Please design the housing that lets a hanging frame turn under its bogie. A 30 mm kingpin comes down from the bogie and runs in two 32006 taper bearings, 30 x 55 x 17.

Datum is the underside of the frame's deck, a 6.35 mm plate with a 74.3 mm hole and four 6.6 mm holes at ±33.5 mm both ways. The pin's shoulder sits on the upper inner ring at +16, and the locknut's face is at -30. Above the shoulder the pin is 35 mm thick, and dust must be kept out there. The bogie's underside is at +28.9.

The frame hangs 600 N on each housing. An end impact can add a tilting moment of 0.7 kN m for an instant. The pin turns 20 degrees each way. Two per vehicle, 200 a year.

All the accurate surfaces are round and share one axis, so this is a lathe job in 6061, with four tapped holes after it.

The load should rest on metal, not hang on screws. The flange, 112 mm across and 12 mm thick, therefore sits under the deck. Inside, a 12 mm land separates the two bearing cups, and the frame's weight presses that land down onto the lower cup. The locknut draws the inner rings together and so sets the preload.

The seats are bored 0.06 mm under 55, because aluminium needs a firm grip on taper cups. The upper seat is 26 mm deep, which leaves 9 mm above the bearing for a 35 x 55 x 7 lip seal. The walls are 9.5 mm.

Under the impact moment two screws pull about 700 / (2 × 0.067) = 5.2 kN each. M6 screws with 9.6 mm of thread in the flange carry that. The top ends 4 mm below the bogie.

CAD program (FreeCAD, mm):

```python
"""Swivel housing. Two 32006 back to back and a lip seal; the deck rests on its flange.

z = 0 is the housing's top, 25 above the deck's underside; z points up.
"""

import FreeCAD as App
import Part
from FreeCAD import Vector

DOWN = Vector(0, 0, -1)
BOTH = (-1, 1)
SEAT_PRESS = 0.02
RAIL_Z = 900
SWIVEL_TOP, SWIVEL_H, SWIVEL_SEATS, SWIVEL_BOLT = -75, 55, (26, 38), 33.5
SHELL_Z = 720
FRAME_TOP = 80


def corners(a, b):
    return [(i * a, k * b) for i in BOTH for k in BOTH]


def drill(shape, points, way, d, depth):
    return shape.cut([Part.makeCylinder(d / 2, depth, point, way) for point in points])


def turned(*profile):
    """Revolves (radius, z) corners about z; a third number chamfers that corner."""
    points = []
    for before, corner, after in zip(profile[-1:] + profile[:-1], profile, profile[1:] + profile[:1]):
        here = Vector(corner[0], 0, corner[1])
        if len(corner) > 2:
            for other in (before, after):
                along = (Vector(other[0], 0, other[1]) - here).normalize()
                points.append(here + along * corner[2])
        else:
            points.append(here)
    half = Part.Face(Part.makePolygon(points + points[:1]))
    return half.revolve(Vector(0, 0, 0), Vector(0, 0, 1), 360)


deck = SHELL_Z + FRAME_TOP - RAIL_Z - SWIVEL_TOP
(upper, lower), seat = SWIVEL_SEATS, (55 - 3 * SEAT_PRESS) / 2  # R7 for taper cups in aluminium
housing = turned((seat, 0, 0.8), (seat, -upper), (24.5, -upper), (24.5, -lower), (seat, -lower), (seat, -SWIVEL_H, 0.8), (37, -SWIVEL_H, 1),
                 (37, deck - 12), (56, deck - 12, 0.5), (56, deck, 0.5), (37, deck), (37, 0, 1))
housing = drill(housing, [Vector(x, y, deck) for x, y in corners(SWIVEL_BOLT, SWIVEL_BOLT)], DOWN, 6, 12)

result = housing
Part.show(result)
```
